This part closes the front of a drone's camera housing and holds the glass before the lens. Datum: the middle of the housing's front edge, forward positive.

- Housing: 66 wide, 75 high, corners cut off by 8. It has bosses for 2.2 tapping screws, 25 to either side and 27 above and below.
- Lens: 30 across, 3 above the datum, reaching 7 forward. The camera block behind it ends 2 back.
- Window: coated glass, 34 across and 1.5 thick, to be bonded in from the front so that rain stays out. It must not touch the lens.
- The camera tilts 90 degrees each way about a crosswise axis 41 behind the datum. Nothing may reach further than 75 from that axis.
- It flies in rain and dust, and comes off for service.
- 100 a year.

I print the face in black PA12: sloped facets, a stepped bore and deep screw holes come at no tool cost, and black keeps stray light off the lens.

It is 14 thick, and its back stands 0.5 ahead of the datum, on a squeezed gasket. Measured from the back, the bore is 31 round the lens, and at 8 it widens to 34.2. That ledge, 1.6 wide, carries the glass and its bond, and keeps it 1.5 ahead of the lens. From 11 on the mouth flares from 38 to 41, so it doesn't cut into the picture.

The front ends 55.5 from the tilt axis, and facets take off the edges all round, so it swings well inside the 75 allowed. Shallow grooves run round the side facets.

Four screws pass through holes of 2.5. Their heads sit in counterbores of 5, only 3 above the back, so a 9.5 screw still has 6 in the housing's boss, past the gasket. The back is hollowed 3 deep round the lens.

A bare joint would let rain creep in between face and housing and past the screws. So a gasket of soft closed-cell foam lies between them, 1 thick and squeezed to about 0.5. It is cut 3 wide along the housing's edge, covers the bosses too, and has holes of 2 that grip the screws. Where the grooves notch the joint, 0.9 of the housing's 1.6 wall still presses on it. It is self-adhesive and stuck to the face, so the two come off together. With the foam resting on the housing, all four screws are driven until their heads just touch the face, then each 0.6 of a turn more: at a pitch of 0.8 that takes up about 0.5.

The part in FreeCAD (millimetres):

```python
"""Camera face. From its back, which a squeezed gasket holds 0.5 ahead of the datum, z runs forward and y up."""

import FreeCAD as App
import Part
from FreeCAD import Vector

CORNERS = [(-1, -1), (1, -1), (1, 1), (-1, 1)]  # signs of x and y: two lower corners, then two upper
SIDES = (-1, 1)
CAMERA_BLOCK = (44, 48, 76)
CAMERA_W = 66
CAMERA_H = 75
CAMERA_BEVEL = 8
FACE_T = 14
LENS_D = 41
LENS_Z = 3
FACE_SCREWS = (50, 54)
PANEL_RIBS = 5
PANEL_RIB_PITCH = 10


def polygon(points):
    return Part.Face(Part.makePolygon(points + points[:1]))


def corner_points(width, length):
    return [(side * width / 2, end * length / 2) for side, end in CORNERS]


Z = Vector(0, 0, 1)


def camera_section():
    x, y, bevel = CAMERA_W / 2, CAMERA_H / 2, CAMERA_BEVEL
    return polygon([
        Vector(bevel - x, -y, 0), Vector(x - bevel, -y, 0),
        Vector(x, bevel - y, 0), Vector(x, y - bevel, 0),
        Vector(x - bevel, y, 0), Vector(bevel - x, y, 0),
        Vector(-x, y - bevel, 0), Vector(-x, bevel - y, 0),
    ])


WINDOW_Z, WINDOW_D = FACE_T - 6, 34

half, top = CAMERA_W / 2, CAMERA_H / 2
face = camera_section().extrude(Z * FACE_T)

facets = [((0, top, 1), (0, 1, 0.85)), ((0, -top, 7), (0, -1, 0.9)), *[((side * half, 0, 7), (side, 0, 0.9)) for side in SIDES]]
facets += [((side * (half - 4), top - 4, 0.6), (side, 1, 1.9)) for side in SIDES] + [((side * (half - 4), 4 - top, 4), (side, -1, 2)) for side in SIDES]
for at, way in facets:
    # a disc wide enough to take all that lies ahead of the facet
    face = face.cut(Part.makeCylinder(150, 100, Vector(*at), Vector(*way)))

# grooves round the side facets
groove = [(half - 0.7, 0), (half, 0), (half, FACE_T), (half - 7.2, FACE_T), (half - 0.7, 6.7)]
for k in range(PANEL_RIBS - 1):
    y = (k + 1 - PANEL_RIBS / 2) * PANEL_RIB_PITCH
    for side in SIDES:
        profile = polygon([Vector(side * x, y - 1, z) for x, z in groove])
        face = face.cut(profile.extrude(Vector(0, 2, 0)))

width, height = CAMERA_BLOCK[0] - 2, CAMERA_BLOCK[1] + 6
recess = Part.makeBox(width, height, 3, Vector(-width / 2, LENS_Z - 2 - height / 2, 0))
recess = recess.makeFillet(6, [e for e in recess.Edges if e.BoundBox.ZLength > 1])
face = face.cut(recess)

face = face.cut(Part.makeCylinder(31 / 2, FACE_T, Vector(0, LENS_Z, 0)))
face = face.cut(Part.makeCylinder((WINDOW_D + 0.2) / 2, FACE_T - WINDOW_Z, Vector(0, LENS_Z, WINDOW_Z)))
face = face.cut(Part.makeCone((LENS_D - 3) / 2, LENS_D / 2, 3, Vector(0, LENS_Z, FACE_T - 3)))

for x, y in corner_points(*FACE_SCREWS):
    face = face.cut(Part.makeCylinder(2.5 / 2, FACE_T, Vector(x, y, 0)))
    face = face.cut(Part.makeCylinder(5 / 2, FACE_T, Vector(x, y, 3)))

result = face.removeSplitter()
Part.show(result)
```
